The robot's main beam is a hollow steel tube, and its open ends sit where setters step past. Each end gets a cap made of a nose and two flat side cheeks. This note is for the nose; the cheeks will follow your outline.

- Beam end: 110 mm wide, 48 mm high. Its long edges are rounded, the lower ones to a radius of 10 mm.
- The cheeks' inner faces stand 110.5 mm apart, and your piece fills that width between them.
- At one end a stop bar lies flat on the beam's top and reaches 22 mm past it, so nothing may rise above the top face. Keep level with the underside too.
- Up to 50 mm beyond the beam's end is free.

It carries no load but must stand a knock and have no corner that hurts. Colour-coated, indoors. 300 a year.

People brush past this end, so I make it a half-round: one strip of 1.5 mm DC01, laser-cut and rolled to an outside radius of 24 mm. That is half the beam's height, so the curve runs into the top and bottom faces without a step and stays under the stop bar. A straight 16 mm on each limb brings the nose to 40 mm beyond the beam.

The strip is 110.5 mm wide and has no holes or flanges. The cheeks are TIG-welded to its two curved edges and ground flush, and the whole cap is powder-coated afterwards. Grinding alone would leave corners that hurt: a square edge round each side of the cap, and the limbs' cut ends, which lie bare for about 10 mm beside the beam's rounded lower edges. So the limbs' ends are rounded to 1 mm on the outside, while the strip is still flat. The edge round each side lies on the cheeks: I ask their designer for 1 mm all round their outer faces, made after the grinding and ahead of the coating. The strip's own curved edges stay square for the welds. A deep-drawn cap would save the welds, but 300 a year don't pay for a press tool.

The model, in CadQuery:

```python
"""Cap nose. The origin is the middle of the beam's end; the nose points to -x, and z is up."""

import cadquery as cq

TRAY_T = 1.5
BEAM_W = 110
TUBE_H = 50
SKIM = 2  # the top is faced for the rails after welding
BEAM_H = TUBE_H - SKIM
CAP_OUT = 40
CAP_PLAY = 0.25  # on each side, so that the coated cap slips over the painted tube
CAP_W = BEAM_W + 2 * CAP_PLAY
EDGE_R = 1  # on the limbs' cut ends, which lie partly bare


def front_plane(y=0):
    """For sketches in x and z; its normal points to the front, -y."""
    return cq.Workplane("XZ", origin=(0, y, 0))


outer_r = BEAM_H / 2
inner_r = outer_r - TRAY_T
arc_x = outer_r - CAP_OUT

nose = (
    front_plane()
    .moveTo(0, outer_r)
    .lineTo(arc_x, outer_r)
    .threePointArc((-CAP_OUT, 0), (arc_x, -outer_r))
    .lineTo(0, -outer_r)
    .lineTo(0, -inner_r)
    .lineTo(arc_x, -inner_r)
    .threePointArc((-CAP_OUT + TRAY_T, 0), (arc_x, inner_r))
    .lineTo(0, inner_r)
    .close()
    .extrude(CAP_W / 2, both=True)
    .edges("|Y")
    .edges(">X")
    .edges("<Z or >Z")  # the outer ones
    .fillet(EDGE_R)
)

result = nose
```
